Sound must reach a microphone behind a robot's face glass without leaking into the head, where it would pick up the speaker and the servos. Design the seal that leads it there.

Datum: the face of the circuit board. The microphone listens through a 0.5 mm hole in that board. The glass's inner face is 6.6 mm away and has a 1.6 mm hole on the same axis. Between them, from 4.6 to 6.1 mm, lies a plastic frame with a hole of 4.4 mm. The hole opens into a recess in the frame's underside, one wall of which stands 2.5 mm from the axis, from 2.9 to 4.6 mm. The part is put into the frame from the board's side, before the board is screwed on and the glass is stuck down with foam tape (a border 3 mm wide, 111 × 82 mm outside, 1040 mm² in all; both microphones sit 9 mm below its upper edge), so it should push neither of them off. It stays put for the robot's life, indoors. Two per robot, 40,000 a year.

Both ends have to seal against flat faces whose distance varies a little, so the part is a soft silicone tube, longer than its gap. Free, it measures 7.0 mm; fitted, 6.6 mm. That squeezes it by 0.2 mm at each end, 6% in all. Much more would be too much for the taped glass. In a boot 7.5 mm long without a lip, of silicone of Shore A 30 (E about 1.1 MPa), the wide part would be 5.05 mm long with a section of 20.9 mm², the narrow part 2.45 mm with 13.2 mm². One boot would then push with 1.1 × 0.9 / (5.05/20.9 + 2.45/13.2) = 2.3 N, and two with 4.6 N. As a rule of thumb, foam tape carries a lasting pull of 1 kg on 55 cm², which makes 1.9 N here if the pull is even. But the boots push 32 mm above the middle of the glass, which loads the tape's upper border about 2.2 times as hard as the average, so the two may push with no more than 1.9 / 2.2 = 0.86 N.

So the boot is no longer than 7.0 mm, and moulded in Shore A 20 (about 0.7 MPa). That alone would still leave about 1.4 N from the two, and more because the frame's hole keeps the silicone from bulging.

The last 1.5 mm at the glass is therefore thinned to a lip 2.6 mm across, with a section of 3.3 mm². It stands clear of the frame's hole, which the 0.7 mm below it still fills. The board's end pushes the shoulder against the frame with 0.7 × 0.2 × 20.9/4.8 = 0.6 N, so the glass feels only the lip: 0.7 × 0.2 × 3.3/1.5 = 0.31 N, and 0.62 N from the two. The distances vary and the margin is small, so the tape's hold is still to be tested. The lip's rim is only 0.5 mm wide, so the glass has to be stuck on with its hole within 0.3 mm of the boot's axis.

The bore is 1.6 mm, the same as the hole in the glass, so the sound path has no step there, and it surrounds the board's small hole with room for misalignment.

Below the lip, the outside fills the frame's 4.4 mm hole. Below the frame it widens to 5.4 mm; this shoulder rests against the frame's underside, so the boot can't slip through toward the glass during assembly. On one side the shoulder, 2.7 mm in radius, presses 0.2 mm into the recess's wall; the silicone is 1.9 mm thick there and gives that much, and both sealing ends lie clear of the wall. A 0.2 mm chamfer just below the lip helps it into the hole.

It is compression moulded, parted at the shoulder, where a trace of flash does no harm.

The part in build123d (millimetres):

```python
"""Microphone boot of Shore A 20 silicone, in its free length. Z points from the board to the glass; the board's face lies at z = 0.4."""

from build123d import *

HEAD_BOARD_Z = 0.4
FACE_Z = 8
GLASS_T = 1
TAPE_T = 0.5
LEDGE_Z = FACE_Z - GLASS_T - TAPE_T
BORDER_Z = LEDGE_Z - 1.5  # underside of the frame's cored borders
MIC_D = 1.6
BOOT_D = 4.4


def outline(corners, plane=Plane.XY):
    """A sketch through corners (x, y) or (x, y, radius)."""
    with BuildSketch(plane) as shape:
        with BuildLine():
            Polyline(*[c[:2] for c in corners], close=True)
        make_face()
        for x, y, radius in (c for c in corners if len(c) > 2):
            fillet(shape.vertices().sort_by_distance((x, y, 0))[0], radius)
    return shape.sketch


def turn(corners, mode=Mode.ADD, at=Location(), arc=360):
    """Revolves an outline of (radius, z) about Z."""
    with BuildPart() as ring:
        revolve(outline(corners, Plane.XZ), Axis.Z, arc)
    add(ring.part.moved(at), mode=mode)


low, high, r = HEAD_BOARD_Z - 0.2, FACE_Z - GLASS_T + 0.2, BOOT_D / 2
lip_r, lip_z = 1.3, high - 1.5  # a thin lip, so that the boot pushes gently on the taped glass
with BuildPart() as boot:
    turn([(MIC_D / 2, low), (r + 0.5, low), (r + 0.5, BORDER_Z), (r, BORDER_Z), (r, lip_z - 0.2), (r - 0.2, lip_z), (lip_r, lip_z), (lip_r, high), (MIC_D / 2, high)])

result = boot.part
```
